The floor of a motor's terminal box. Datum: its underside and the middle of its plan, x toward the cable entry.
- Below: a cast seat at -1, round an opening 72.5 x 53 with corners of radius 12, with M4 threads at (±18, ±23) on bosses that reach into the opening. Between seat and floor lies a foam gasket, 1.5 free, to be squeezed to 1.
- Above: a lid with a flange 62 wide, held by M3 screws at (±37.5, ±26), on a like gasket.
- A socket carrier with M3 screws at (-8, ±23). Its underside reaches 4 mm down, within x -17 to -3 and y ±15.5.
- Leads rise from the motor behind the carrier.
- Two cable screens end in M4 ring lugs near (8, ±22.5), and need a sound path to earth.
- Coolant spray, IP65.
- 6,000 a year.

The base joins two sealed faces, carries the sockets and earths the screens, so it is metal: an A380 die casting, 83 x 63 and 4.5 thick. Only its holes are drilled and tapped.

Foam seals only at the right squeeze, and screws alone would crush it. Pads 6.4 across and 1 mm high stand at the screws, four below and four above. They bottom metal to metal at a 1 mm gap, and left unpainted they also carry the earth path.

A window of 68 x 35 passes the leads and the carrier's underside, and leaves over 13 mm of floor on each side for screws. The lid's holes go right through near the corners, so water in them can drain, provided both gaskets run inside them.

Each screen has a boss 8 across and 2.5 high. With the floor, that gives an M4 screw 7 mm of thread.

CAD program (CadQuery, mm):

```python
"""Box base."""

import cadquery as cq

CLEARANCE = {3: 3.4, 4: 4.5, 5: 5.5}
DRAFT_IN = 3
GASKET_GAP = 1
BASE_L, BASE_W, BASE_T, BASE_R = 83, 63, 4.5, 5
BASE_WINDOW, PAD_D = (68, 35), 6.4
BASE_SCREWS = [(x, y) for x in (-18, 18) for y in (-23, 23)]
CARRIER_SCREWS = [(-8, -23), (-8, 23)]
SCREEN_SCREWS = [(8, -22.5), (8, 22.5)]                             # each takes the ring lug of a cable's screen
SCREEN_BOSS_D = 8
SCREEN_BOSS_H = 2.5
LID_SCREW_X, LID_SCREW_Y = 37.5, 26
LID_SCREWS = [(i * LID_SCREW_X, j * LID_SCREW_Y) for i in (-1, 1) for j in (-1, 1)]


def box_base_casting():
    outline = cq.Sketch().rect(BASE_L, BASE_W).vertices().fillet(BASE_R)
    base = (
        cq.Workplane("XY")
        .placeSketch(outline)
        .extrude(BASE_T, taper=DRAFT_IN)
        .edges(">Z")
        .chamfer(0.3)
    )
    # pads that limit the squeeze of both gaskets
    lid_pads = (
        cq.Workplane("XY", origin=(0, 0, BASE_T))
        .pushPoints(LID_SCREWS)
        .circle(PAD_D / 2)
        .extrude(GASKET_GAP, taper=10)
    )
    base_pads = (
        cq.Workplane("XY")
        .pushPoints(BASE_SCREWS)
        .circle(PAD_D / 2)
        .extrude(GASKET_GAP, taper=10)
        .mirror("XY")
    )
    screen_bosses = (
        cq.Workplane("XY", origin=(0, 0, BASE_T))
        .pushPoints(SCREEN_SCREWS)
        .circle(SCREEN_BOSS_D / 2)
        .extrude(SCREEN_BOSS_H, taper=DRAFT_IN)
    )
    window = (
        cq.Workplane("XY")
        .placeSketch(cq.Sketch().rect(*BASE_WINDOW).vertices().fillet(2))
        .extrude(BASE_T, taper=-5)
    )
    return base.union(lid_pads).union(base_pads).union(screen_bosses).cut(window)


result = (
    box_base_casting()
    .copyWorkplane(cq.Workplane("XY", origin=(0, 0, BASE_T + SCREEN_BOSS_H)))
    .pushPoints(BASE_SCREWS)
    .hole(CLEARANCE[4])
    .pushPoints(LID_SCREWS + CARRIER_SCREWS)
    .hole(3)
    .pushPoints(SCREEN_SCREWS)
    .hole(4)
)
```
